- Reinforces the servo opening under a drone's left wing and gives the removable cover a seat and threads for its screws.
- Datum: the centre of the opening on the wing's outer surface, which is supplied and slightly curved.
- Wing skin: 0.78 mm thick; opening 56.8 × 54.8 mm.
- Cover: 56 × 54 mm, flush outside, underside 0.84 mm deep. Four 2.2 × 6.5 mm tapping screws on 46 × 46 mm.
- The servo hangs on the cover and goes in through the frame, with the cover's mounting posts and its stiffening beam. The beam is 51 mm long, in the direction of the cover's 56 mm, and reaches 2.3 mm deep.
- Load: up to 60 N from the servo's pushrod, fore and aft along the skin, 20 mm outboard of the datum; about 22 N at the worst screw.
- Opened only for repair. Required: 60 a year of this hand.

A skin 0.78 mm thick can't hold a screw, so the threads need bosses behind it. Sintered PA12 takes tapping screws directly and follows the wing's curve without a tool, so ring and bosses are one piece.

The ring is 1.24 mm thick and 7 mm wide, from 52 × 50 inside to 66 × 64 outside. That gives 4.6 mm of bond under the skin and a 2 mm ledge under the cover's edge, while the opening stays large enough for the servo. It starts 0.88 mm deep, close behind the skin, so the cover lies flush.

Four bosses, 7.2 mm across and 6.5 mm deep, have 1.7 mm pilot holes. They stand at the inner corners, where the cover's screws are, and overlap the ring by only 0.6 to 1.6 mm. Each therefore hangs on roughly 8 × 1.2 mm of nylon. At 22 N on the worst screw that is about 2.3 MPa, which is enough, but an overtightened screw could break one off.

The model, in CadQuery:

```python
"""Port servo frame, in the aircraft's axes: x aft from the front rotors, y to starboard, z up from the wing's chord plane.

The brief's datum lies at (515.8, -623.1, -10.2). The frame is drawn for the starboard wing and mirrored at the end.
"""

import math
import cadquery as cq

HALF_SPAN, JOINT_Y, JOINT_GAP = 1000, 375, 0.6
NOSE_X, LEAD_SWEEP, NOSE_ROUND = -25, 28.5, 6
TAIL_X, TRAIL_SWEEP, TAIL_ROUND, TRAIL_HALF = 505, 13.1, 20, 1.4
TIP_ROWS = [(870, 0), (905, 2), (935, 10), (960, 30), (979, 62), (991, 105), (997, 150), (HALF_SPAN, 205)]  # y, how far the leading edge falls back
WING_ROWS = [(0, 88, 0.43, 0.54, 1.55, 58, 0.32), (65, 85, 0.41, 0.63, 1.7, 53, 0.33), (110, 76, 0.40, 0.71, 1.8, 43, 0.34),
             (160, 58, 0.38, 0.73, 1.8, 31, 0.34), (220, 42, 0.34, 0.67, 1.8, 21, 0.33), (290, 31, 0.28, 0.59, 1.8, 17, 0.31),
             (JOINT_Y, 27, 0.25, 0.52, 1.75, 16, 0.30), (870, 17, 0.27, 0.52, 1.5, 9, 0.30), (935, 14, 0.28, 0.52, 1.4, 7.5, 0.30),
             (979, 8.5, 0.32, 0.52, 1.3, 5, 0.32), (997, 3.5, 0.38, 0.5, 1.2, 2.8, 0.38), (HALF_SPAN, 1.6, 0.4, 0.5, 1.2, 1.6, 0.4)]
BELLY_NOSE, BELLY_REFLEX = 0.5, 1.4
WING_STATIONS = (JOINT_Y + JOINT_GAP / 2, *range(410, 870, 32), 884, 905, 922, 937, 950, 961, 971, 979, 986, 991, 994, 996, 997.5, 998.8, HALF_SPAN)
CHORD_POINTS = 16
WING_SKIN = 0.78
BOND = 0.14
HINGE_X = 500
HINGE_Z = 1.5
HINGE_SWEEP = 16.9
HORN_AT = 262
COVER_SIZE = (56, 54)
COVER_CENTRE = (-57, HORN_AT - 20)
COVER_SCREWS = (46, 46)


def sin(a):
    return math.sin(math.radians(a))


def cos(a):
    return math.cos(math.radians(a))


def tan(a):
    return math.tan(math.radians(a))


def between(rows, at):
    """A table's row at any station, on curves that pass through its rows and never overshoot them."""
    rates = [[(v - u) / (b[0] - a[0]) for u, v in zip(a, b)] for a, b in zip(rows, rows[1:])]
    first = rates[0] if rows[0][0] else [1] + [0] * len(rows[0])  # level on the centreline
    slopes = [first, *([2 * p * q / (p + q) if p * q > 0 else 0 for p, q in zip(a, b)] for a, b in zip(rates, rates[1:])), rates[-1]]
    k = min(max(sum(r[0] <= at for r in rows) - 1, 0), len(rows) - 2)
    h = rows[k + 1][0] - rows[k][0]
    t = (at - rows[k][0]) / h
    return [(1 + 2 * t) * (1 - t) ** 2 * a + t * (1 - t) ** 2 * h * p + t * t * (3 - 2 * t) * b + t * t * (t - 1) * h * q
            for a, b, p, q in zip(rows[k], rows[k + 1], slopes[k], slopes[k + 1])][1:]


def lead(y):
    return NOSE_X + tan(LEAD_SWEEP) * math.hypot(y, NOSE_ROUND) + (between(TIP_ROWS, abs(y))[0] if abs(y) > TIP_ROWS[0][0] else 0)


def trail(y):
    return TAIL_X + tan(TRAIL_SWEEP) * math.hypot(y, TAIL_ROUND)


def wing_row(y):
    return between(WING_ROWS, abs(y))


def aerofoil(s, high, at, nose, reflex, edge):
    """Height of a reflexed section at the fraction s of its chord."""
    if s < at:
        return high * (1 - (1 - max(s, 0) / at) ** 2) ** nose
    u = (s - at) / (1 - at)
    return edge + (high - edge) * (1 - reflex * u * u + (reflex - 1) * u ** 3)


def height(x, y, side):
    crown, at, nose, reflex, belly, belly_at = wing_row(y)
    shape = (crown, at, nose, reflex) if side > 0 else (belly, belly_at, BELLY_NOSE, BELLY_REFLEX)
    return aerofoil((x - lead(y)) / (trail(y) - lead(y)), *shape, TRAIL_HALF)


def normal(x, y, side, step=0.01):
    dx, dy = height(x + step, y, side) - height(x - step, y, side), height(x, y + step, side) - height(x, y - step, side)
    return cq.Vector(-dx, -dy, 2 * step * side).normalized()


def on_skin(x, y, side):
    """A place on the surface, with z outward."""
    n = normal(x, y, side)
    return cq.Plane(origin=(x, y, side * height(x, y, side)), xDir=(1, 0, -n.x / n.z), normal=n)


def side_points(y, side, depth):
    """One side of the section at y, from the leading edge aft."""
    a, b = lead(y), trail(y)
    points = [cq.Vector(a + depth * min(math.hypot(1, (lead(y + 0.01) - a) / 0.01), 16), y, 0)]
    for k in range(1, CHORD_POINTS + 1):
        x = a + (b - a) * (1 - cos(90 * k / CHORD_POINTS))
        n = normal(x, y, side)
        reach = depth / max(1 - n.y ** 2, 0.1)
        x_in = b - depth if k == CHORD_POINTS else max(x - reach * n.x, points[0].x + 0.6 * (x - a))
        points.append(cq.Vector(x_in, y, side * max(height(x, y, side) - reach * abs(n.z), min(0.35, 0.5 * height(x, y, side)))))
    return points


def curve(points):
    return cq.Edge.makeSpline(points, parameters=list(range(len(points))))


def closed(a, b):
    """A wire of these curves, each joined to the next by a line."""
    return cq.Wire.assembleEdges([a, cq.Edge.makeLine(a.endPoint(), b.startPoint()),
                                  b, cq.Edge.makeLine(b.endPoint(), a.startPoint())])


def layer(stations, side, outer, inner, first=0, last=CHORD_POINTS):
    """What lies between two depths under the crown or the belly."""
    return cq.Solid.makeLoft([closed(curve(side_points(y, side, outer)[first:last + 1]), curve(side_points(y, side, inner)[first:last + 1][::-1])) for y in stations])


def corners(size, centre=(0, 0)):
    return [(centre[0] + i * size[0] / 2, centre[1] + j * size[1] / 2) for i in (-1, 1) for j in (-1, 1)]


HINGE = cq.Plane(origin=(HINGE_X, JOINT_Y, HINGE_Z), xDir=(cos(HINGE_SWEEP), -sin(HINGE_SWEEP), 0), normal=(0, 0, 1))  # y runs outward along the hinge, x aft


def at_hinge(x, y, z=0):
    return HINGE.toWorldCoords((x, y, z))


def servo_column(grow):
    return (
        cq.Workplane(HINGE)
        .workplane(offset=-HINGE_Z)
        .center(*COVER_CENTRE)
        .rect(COVER_SIZE[0] + 2 * grow, COVER_SIZE[1] + 2 * grow)
        .extrude(-30)
        .edges("|Z")
        .fillet(max(5 + grow, 2))
    )


def cover_screws():
    spots = [at_hinge(x, y) for x, y in corners(COVER_SCREWS, COVER_CENTRE)]
    return [on_skin(p.x, p.y, -1) for p in spots]


def belly_layer(outer, inner):
    return layer(WING_STATIONS[:14], -1, outer, inner, 6, CHORD_POINTS - 1)


def make_servo_frame():
    ring, seat = servo_column(5).cut(servo_column(-2)), WING_SKIN + BOND
    frame = cq.Workplane(obj=belly_layer(seat - 0.04, seat + 1.2)).intersect(ring)
    screws = [cq.Workplane(p).workplane(offset=-seat) for p in cover_screws()]
    for screw in screws:
        frame = frame.union(screw.circle(3.6).extrude(-6.5))
    for screw in screws:
        frame = frame.cut(screw.circle(0.85).extrude(-6.5))
    return frame


result = make_servo_frame().mirror("XZ")
```
